A robot's chest cover has an opening at the collar. Please design the lid for it. It should read as a raised badge, take knocks from hands, and come off without loosening the cover. It lives indoors.

Measure heights from the waist axis and depths forward from the front of the metal plate behind the cover.
- The cover's front lies at 29 mm depth. Its top is at 342 high and meets the front in a round of 24 mm radius.
- The opening runs from 314 to 335 high. It is 71 mm wide at the bottom and 96 from 327 up.
- The plate is 4 mm thick, with an M3 thread right through it 27 mm each side of the middle, at 320 high.

The lid must not press on the cover, which is thin there. Yearly need: 500.

To come off by itself, the lid is fixed to the plate and not to the cover. Two hollow posts, 7 mm across at the foot, pass through the opening and stand on the plate. An M3 × 30 screw in each goes 3.5 mm into the 4 mm thread, and its head lies sunk in a well.

Posts and lid are one ABS injection moulding with a 2.2 mm wall, painted. The posts taper with the draft, so they leave the tool with the lid.

The lid is up to 102 mm wide and 35 high, which overlaps the opening on all sides. Its face stands 5.5 mm proud of the cover, with a bevelled border, so it reads as a badge. At the top it bends back over the cover's round edge and ends 4 mm short of the plate. Its back follows the cover with a gap of at least 0.2 mm, so tightening the screws loads the posts and not the thin cover. This holds only for a light torque, so set the screws to 0.2 N m. Each then pulls with about 330 N, which shortens its post by 0.12 mm and presses on the ABS under the head with 28 N/mm². The 1 N m usual for M3 would crush the ABS and close the gap.

Even at 0.2 N m only 0.08 mm of the gap is left, while lid and cover can each come out of the mould about 0.15 mm off over their 29 mm of depth. So as drawn, some lids would still press on the cover. The gap must grow to 0.6 mm (`SEAM = 0.6`), which leaves 0.18 mm in the worst case; the torque stays at 0.2 N m.

The part in FreeCAD (millimetres):

```python
"""Chest hatch. The raised plate at the collar.

x runs across, y backward and z up from the waist axis; the front of the metal plate lies at y = -84.
"""

import math
import FreeCAD as App
import Part
from FreeCAD import Vector


def tand(angle):
    return math.tan(math.radians(angle))


def outline(*corners):
    """A closed wire through corners (point, radius of its fillet)."""
    points, arcs = [c[0] for c in corners], []
    for k, here in enumerate(points):
        radius = corners[k][1]
        if not radius:
            arcs.append((here, None, here))
            continue
        back = (points[k - 1] - here).normalize()
        on = (points[(k + 1) % len(points)] - here).normalize()
        half = back.getAngle(on) / 2
        reach = radius / math.tan(half)
        middle = here + (back + on).normalize() * (radius / math.sin(half) - radius)
        arcs.append((here + back * reach, middle, here + on * reach))
    return closed(arcs)


def closed(arcs):
    edges = []
    for (first, middle, last), following in zip(arcs, arcs[1:] + arcs[:1]):
        if middle is not None:
            edges.append(Part.Arc(first, middle, last).toShape())
        if (following[0] - last).Length > 1e-6:
            edges.append(Part.LineSegment(last, following[0]).toShape())
    return Part.Wire(edges)


def even_sided(*half):
    """Corners of an outline that is the same on both sides of u = 0, from those of its right half."""
    return [*half, *((-c[0], *c[1:]) for c in half[::-1] if c[0])]


SHELL = 2.2  # wall of the lid
SEAM = 0.2
DRAFT = 1


def cone(place, d, start, end, draft=DRAFT):
    """A round boss or well toward the front: d across at start, opening by the draft toward end."""
    height = end - start
    return Part.makeCone(d / 2, d / 2 + height * tand(draft), height, place - Vector(0, start, 0), Vector(0, -1, 0))


def across(half_width, *corners):
    """The solid that an outline (y, z, radius), drawn from the side, sweeps along x."""
    side = outline(*((Vector(-half_width, y, z), radius) for y, z, radius in corners))
    return Part.Face(side).extrude(Vector(2 * half_width, 0, 0))


CHEST_BACK = -80
CHEST_THICK = 4
CHEST = [(16, 98, 28), (76, 108, 28), (143, 114, 33), (205, 121, 33), (260, 123, 33), (342, 119, 33)]
CHEST_FRONT = -113
CHEST_FACE = CHEST_BACK - CHEST_THICK
CHEST_CREST = 24
HATCH_PROUD = 5.5
SCREW_SIZE = 3
SCREW_HEAD = 5.5  # ISO 4762
SCREW_GRIP = 26.5  # from the head's face to the thread's mouth
HATCH_SCREWS = [Vector(x, CHEST_FACE - SCREW_GRIP, 320) for x in (27, -27)]


def hatch_outline(y, less=0.0, top=347):
    corners = even_sided((37 - less / 2, 311 + less, 5), (51 - less, 326 + less / 2, 8), (51 - less, top - less, 4))
    return outline(*((Vector(x, y, z), radius) for x, z, radius in corners))


def hatch_form(less=0.0):
    """A raised cap with a bevelled border, which reaches back over the cover's crest."""
    face, bevel = CHEST_FRONT - HATCH_PROUD + less, 3.5
    rims = [hatch_outline(y, less + inset) for y, inset in ((face, bevel), (face + bevel, 0.6), (CHEST_FACE, 0))]
    form = Part.makeLoft(rims, True, True)
    return form.cut(across(60, (face - 2, 329 - less / 2, 0), (face + 16, 349 - less / 2, 0), (face - 2, 360, 0)))


front, top = CHEST_FRONT - SEAM, CHEST[-1][0] + SEAM

# The screws' feet, and the walls round their heads
bosses = [cone(place, 7, -SCREW_GRIP, 2) for place in HATCH_SCREWS]
bosses += [cone(place, 9, -2, 10) for place in HATCH_SCREWS]

# The wells that sink the heads, and the long clearance holes with their draft
holes = [cone(place, SCREW_HEAD + 1, 0, 60) for place in HATCH_SCREWS]
holes += [cone(place, SCREW_SIZE + 0.3, -SCREW_GRIP - 1, 0, 0.6) for place in HATCH_SCREWS]

# All that lies behind the parting
behind = across(
    150,
    (front, 250, 0),
    (0, 250, 0),
    (0, 400, 0),
    (CHEST_FACE - 4, 400, 0),
    (CHEST_FACE - 4, top, 0),
    (front, top - 0.5, CHEST_CREST - 3),
)

# A moulded shell: the outside, less the core and what lies behind, which both leave the bosses
core = hatch_form(SHELL).fuse(behind).cut(bosses)
result = hatch_form().cut(holes).cut(core)
Part.show(result)
```
